Under a robot's conveyor belt we need the surface that the belt slides on, in two equal pieces, one on each side of the middle: 240 a year.

Datum: deck centre, z = 0 at the top of the cross members. These are 40 mm wide, at x = -260, 0 and 260, with M4 nuts in their slots at y = 259, and at y = 25 on the outer two. At y = 0 a groove 10 mm wide and 3.5 mm deep crosses the top of each, for the belt's rib. Guards hang below at M4 nuts at x = ±294 and ±318, y = 259. The rail's inner face is at y = 270. End drums of 84 mm turn at x = ±350, with their axes at z = -40, so their tops stand at z = 2.

The belt is 490 wide and has a guide rib under its middle, 6 mm wide and 4 high. It runs both ways at 0.4 m/s under a 600 x 400 mm tote of 50 kg. Nothing may catch belt or tote.

The bed's top must be level with the drums, so it is 2 mm thick. Aluminium 5052 sheet is laser-cut and then hard-anodised, since the belt rubs on it all day.

Each piece runs from y = 5 to 269. The two leave a 10 mm way for the belt's rib, and 1 mm to the rail. The length is 660 mm. Its end stops 20 mm short of the drum's axis, where the drum's surface has dropped 3 mm below the sheet.

Between cross members 220 mm is free. The tote's 0.002 N/mm² gives about 18 MPa, and a sag of 1.3 mm at most.

Nine countersunk screws hold each piece. An M4 head is 2.5 mm deep, more than the sheet, so the holes are opened to 6.6 and the head's tip sinks in below. Seven of them lie beside the belt. The outline is chamfered on both faces for the belt's sake.

The part in CadQuery (millimetres):

```python
"""Deck bed."""

import cadquery as cq

EDGE_BREAK = 0.3  # outlines are broken on both faces
PROFILE = 40
RAIL_Y = 290
RAIL_IN = RAIL_Y - PROFILE / 2
DRUM_IN = 45
GUIDE_GAP = (10, 3.5)
BED_T, BED_IN, BED_SCREW_Y, BED_INNER_Y, MEMBER_IN = 2, 65, 259, 25, 135
GUARD_SCREWS = (32, 56)
DECK = dict(half=395, members=3)
SIDES = (1, -1)
CLEAR = {3: 3.4, 4: 4.5, 5: 5.5, 6: 6.6, 8: 9, 10: 11}


def member_places(deck):
    reach = deck["half"] - MEMBER_IN
    return [reach * (2 * k / (deck["members"] - 1) - 1) for k in range(deck["members"])]


def bed_screws(deck):
    members = member_places(deck)
    return [(x, BED_SCREW_Y) for x in members] + [(x, BED_INNER_Y) for x in members[::2]]


def guard_screws(deck):
    return [(s * (deck["half"] - DRUM_IN - back), BED_SCREW_Y) for s in SIDES for back in GUARD_SCREWS]


deck = DECK

inner, outer = GUIDE_GAP[0] / 2, RAIL_IN - 1
result = (
    cq.Workplane("XY")
    .center(0, (inner + outer) / 2)
    .rect(2 * (deck["half"] - BED_IN), outer - inner)
    .extrude(BED_T)
    .edges("|Z")
    .fillet(3)
    .faces("|Z")
    .edges()
    .chamfer(EDGE_BREAK)
    .faces(">Z")
    .workplane(origin=(0, 0, BED_T))
    .pushPoints(bed_screws(deck) + guard_screws(deck))
    .cskHole(CLEAR[6], 9, 90)
)
```
